**Shipping cover for the lower part of an air inlet**

A containerized generator set draws air through side louvres. On the road these are closed by covers, which one person takes off at site and refits for the next move. Measure from the bottom edge and the upright centreline of one louvre bay.

- Bay: 1,358 mm wide, with the next bay's cover directly beside it.
- Frame behind: flat-faced bars 40 wide along both sides and the bottom.
- Screw holes in the frame: 659 to each side, at heights of 65, 423 and 781, for 6.3 mm tapping screws with heads 5.2 high.
- Upper cover: begins at 1,036.
- Louvre blades: right across the bay behind the cover, with front lips 20 mm behind the frame's face at heights of 44 to 66 and every 200 above. From its lip each blade leans back and up.
- Depth: cover and screw heads have 10 mm before they reach the wall's outer face.
- Wind: 1 kPa, either way.
- Rain, road salt and repeated handling.
- 240 a year.

This is a lid that spends its life being screwed on and off, so weight and bare edges matter most. I cut it from 1 mm galvanised sheet. At 1,352 x 1,031 mm the sheet weighs 1.352 x 1.031 x 7.85 = 10.9 kg. With its ribs and plates the cover comes to about 17 kg, which one person can hold up while starting a screw. A 2 mm sheet alone would weigh 22 kg.

Zinc needs no paint that the screw heads would scrape off at each move.

A raw 1 mm rim with square corners can cut hands, so the corners are rounded to 10 mm. Every edge, those of the ribs and plates too, is deburred on both faces, and the cover is handled with gloves.

The sheet stops 3 mm short of the bay's edges at the sides and bottom, and 2 mm below the upper cover, so neighbouring covers never have to overlap. It still laps the frame's bars by 37 mm.

Eight 7 mm holes give the 6.3 mm screws a little play. Wind pulls 1,390 / 8 = 174 N on each on average, but a flat sheet would be too weak between them. Over the 1,318 mm from side to side, 1 kPa would bend it to (0.001 x 1,318² / 8) / (1² / 6) = 1,300 N/mm², far past yield. It would hang from the screws instead, and their 0.7 mm of play alone would let it bow out by √(3 x 1,318 x 0.7 / 8) = 19 mm, past the wall's outer face.

So four ribs are riveted across its back, at heights of 110, 410, 780 and 1,000: top-hats folded from the same 1 mm sheet, 30 deep, 30 wide, with 15 mm feet, and 1,270 long to fit between the bars. They pass between the blades' lips. The rib at 410 carries the most, the wind on 335 mm of height. With the sheet under it, it has a section modulus of 1,270 mm³ and bends to (0.335 x 1,318² / 8) / 1,270 = 57 N/mm².

The ribs end 24 mm short of the screws. There the bare sheet would have to pass on 0.335 x 1,318 / 2 = 221 N, and bend to 221 x 24 / (60 x 1² / 6) = 530 N/mm². A 2 mm galvanised plate, 80 x 100, on the front at each screw brings that down to 221 x 24 / (60 x 2² / 6) = 133 N/mm². The plates are bedded in sealant against the salt. Zinc-plated 4 mm steel rivets, every 150 along both feet of each rib, hold ribs and plates; they are not drawn.

The frame's own holes end at 781, which would leave the top 253 mm of each side loose. The cover therefore has a hole at 1,010 at each side, and I ask the frame's designer for a 5 mm pilot hole in each side bar there.

With 4.7 kg of ribs and 1 kg of plates the cover weighs about 17 kg, still a load for one person. How far the ribbed sheet bows is to be tested.

At rest, with its plates and screw heads, the cover stands 1 + 2 + 5.2 = 8.2 mm proud of the frame, inside the 10 mm allowed.

Laser cutting suits 240 a year without a die.

CAD program (FreeCAD, mm):

```python
"""Lower inlet cover."""

import FreeCAD as App
import Part
from FreeCAD import Vector


def both(half):
    return (-half, half)


def row(first, pitch, count):
    return [first + k * pitch for k in range(count)]


def spread(pitch, count, middle=0):
    return row(middle - pitch * (count - 1) / 2, pitch, count)


def grid(us, vs):
    return [(u, v) for u in us for v in vs]


TAPPING_CLEAR = 7
INLET_X, INLET_Z = (318, 3034), (370, 2648)
LOUVRE_BAR = 40
INLET_BAY, INLET_HIGH = (INLET_X[1] - INLET_X[0]) / 2, INLET_Z[1] - INLET_Z[0]
COVER_THICK, COVER_SEAM, COVER_GAP = 1, 1405, 3
COVER_CORNER, TOP_SCREW_Z = 10, 1010  # the frame needs a pilot hole at this height too
RIB, RIB_FOOT, RIB_Z = (1270, 30, 30), 15, (110, 410, 780, 1000)  # length, depth, width; they pass between the bars and the blades' lips
PLATE, PLATE_X, PLATE_Z = (80, 2, 100), 631, (95, 410, 780, 980)  # each joins a rib's end to a screw
INLET_SIDE_SCREWS = grid(both((INLET_BAY - LOUVRE_BAR) / 2), spread(358, 7, INLET_HIGH / 2))
INLET_RAIL_SCREWS = spread(326, 4)


def inlet_screws():
    return INLET_SIDE_SCREWS + grid(INLET_RAIL_SCREWS, [INLET_HIGH - LOUVRE_BAR / 2])


def rounded_plate(x, y, z):
    """An upright plate between the given limits, with its corners rounded."""
    flat = Part.makeBox(x[1] - x[0], y[1] - y[0], z[1] - z[0], Vector(x[0], y[0], z[0]))
    return flat.makeFillet(COVER_CORNER, [edge for edge in flat.Edges if edge.BoundBox.YLength > COVER_THICK / 2])


def rib(height):
    """A top-hat on the cover's back; its rivets are not drawn."""
    long, deep, half = RIB[0], RIB[1], RIB[2] / 2
    out, inner, thick = half + RIB_FOOT, half - COVER_THICK, COVER_THICK
    outline = [(0, out), (thick, out), (thick, half), (deep, half), (deep, -half), (thick, -half), (thick, -out), (0, -out),
               (0, -inner), (deep - thick, -inner), (deep - thick, inner), (0, inner)]
    points = [Vector(-long / 2, y, height + v) for y, v in outline]
    return Part.Face(Part.makePolygon(points + points[:1])).extrude(Vector(long, 0, 0))


wide = INLET_BAY - 2 * COVER_GAP
z = (COVER_GAP, COVER_SEAM - INLET_Z[0] - 1)
screws = inlet_screws() + grid(both((INLET_BAY - LOUVRE_BAR) / 2), [TOP_SCREW_Z])

cover = rounded_plate(both(wide / 2), (-COVER_THICK, 0), z)
ribs = [rib(height) for height in RIB_Z]
plates = [
    rounded_plate((x - PLATE[0] / 2, x + PLATE[0] / 2), (-COVER_THICK - PLATE[1], -COVER_THICK), (height - PLATE[2] / 2, height + PLATE[2] / 2))
    for x, height in grid(both(PLATE_X), PLATE_Z)
]
holes = [
    Part.makeCylinder(TAPPING_CLEAR / 2, COVER_THICK + PLATE[1], Vector(point[0], 0, point[1]), Vector(0, -1, 0))
    for point in screws
    if z[0] < point[1] < z[1]
]

result = cover.fuse(ribs + plates).cut(holes)
Part.show(result)
```
